The last wheel of a toy's gear train carries a cam and turns loose on a fixed shaft. Design the shaft. Distances are from the toy's middle plane.

- The wheel fills the gap between two plastic bosses, with faces 4.65 right and 1.5 left. Blind bores run on to 9.4 right and 4.9 left.
- The cam's smallest radius is 1.8 mm, and the plastic round the shaft should be at least 0.9 mm thick there. The bores will be moulded to suit the shaft.
- A follower between 2.4 right and 1.1 left presses on the cam, with up to 78 N when a child leans on the legs.
- The wheel turns at up to 30 rpm and runs dry.
- The shaft is stood in the right bore by hand, and the left boss is then lowered over it.
- 100,000 a year.

The 78 N sets the diameter. Taken as a point load in the middle of the follower, on the 6.15 mm between bosses, it bends the shaft by 78 x 4.0 x 2.15/6.15 = 109 N mm. A 1.5 mm shaft then sees 109/0.331 = 330 MPa, which drawn C45 carries. At 1.2 mm it would be about 640 MPa, and the shaft could stay bent. At 1.5, about 1 mm of plastic remains under the cam's low side.

It is drawn wire, straightened and cut to 14 mm. The bores are 14.3 apart at their floors, so the housing closes without squeezing the shaft, which still sits 4.75 mm deep on the right and about 3 on the left.

Both ends have a 0.3 mm chamfer, so it finds its bores either way round. Tumbling takes off the burrs that would score the wheel, and nickel plating keeps the dry shaft from rusting.

The model, in build123d:

```python
"""Cam shaft, along z and centred on the origin; in the toy its middle lies 2.4 mm right of the middle plane."""

from build123d import *

LEAD_IN = 0.3
SHAFT_D = 1.5
CAM_SHAFT_L = 14
length = CAM_SHAFT_L

with BuildPart() as shaft:
    Cylinder(SHAFT_D / 2, length)
    chamfer(shaft.edges().filter_by(GeomType.CIRCLE), LEAD_IN)

result = shaft.part
```
